An arm on a vertical shaft swings from −70° to +7°. This part tells the controller where the arm is at start-up, and stops it if the motor overruns. Angles are from the shaft's key, with the arm at 0°; heights are from the bench.
- Shaft: 25 mm, with an 8 mm key standing out to a radius of 15.5 mm.
- Place along the shaft: a 3 mm gap, z 55 to 58 mm, clamped between a pulley and a 31 mm spacer.
- Light barrier at −10°: slot from z 54 to 60 mm, open toward the shaft at radius 50 mm, closed at 59.5 mm. It must stay dark from 0° to the outer stop.
- Two fixed rubber buffers, 14 mm across, at radius 50 mm, at −98.7° and +17.7°. They should be met 1° beyond each end of the swing.
- Drive torque: up to 2.1 N m.
- Quantity: 1,000 a year.

One flat blade can do both jobs, since the barrier and the buffers lie at nearly the same radius and height. It is laser cut from 3 mm stainless 304, which fills the clamping gap and needs no coating to stay clean in the light slot.

The blade is 18 mm wide. Against a 14 mm buffer at 50 mm, contact comes asin(16 / 50) = 18.7° from the blade's middle. With the blade set at −9° from the key, that leaves 1° beyond both ends of the swing. The same width keeps the barrier dark up to the outer stop, where the beam lies about 8.5 mm off the blade's middle.

Its tip is at radius 57 mm: 7 mm into the slot and 2.5 mm short of its end. The hub is 42 mm across, with a keyed bore 0.2 mm over the shaft.

The buffer pushes square to the blade's edge, 47.4 mm along it: 44 N at 2.1 N m. At the hub's edge that bends the blade with 1.2 N m, about 7 MPa.

CAD program (CadQuery, mm):

```python
"""Swing vane. Home flag and stop arm of the swing, keyed to the shaft.

The origin is on the shaft's axis, x points to the key, and z = 0 is the underside, 55 mm above the bench.
SWING_ANGLE and VANE_ANGLE are the headings of the key and the blade in the machine; their difference is the blade's angle from the key.
"""

import cadquery as cq

SWING_ANGLE = -56
B6005 = (25, 47, 12, 32)
POST_KEY = (8, 7, 12)
POST_KEY_R = 8.5
VANE_T = 3
VANE_R = 57
VANE_W = 18
VANE_ANGLE = -65

blade = (
    cq.Workplane("XY")
    .box(VANE_R, VANE_W, VANE_T, centered=(False, True, False))
    .edges("|Z and >X")
    .fillet(1.5)
    .rotate((0, 0, 0), (0, 0, 1), VANE_ANGLE - SWING_ANGLE)
)
bore = cq.Workplane("XY").circle(B6005[0] / 2 + 0.1).extrude(VANE_T)
keyway = cq.Workplane("XY").box(
    POST_KEY_R + POST_KEY[1] + 0.3, POST_KEY[0] + 0.2, VANE_T, centered=(False, True, False)
)

vane = cq.Workplane("XY").circle(21).extrude(VANE_T).union(blade).cut(bore).cut(keyway)

result = vane
```
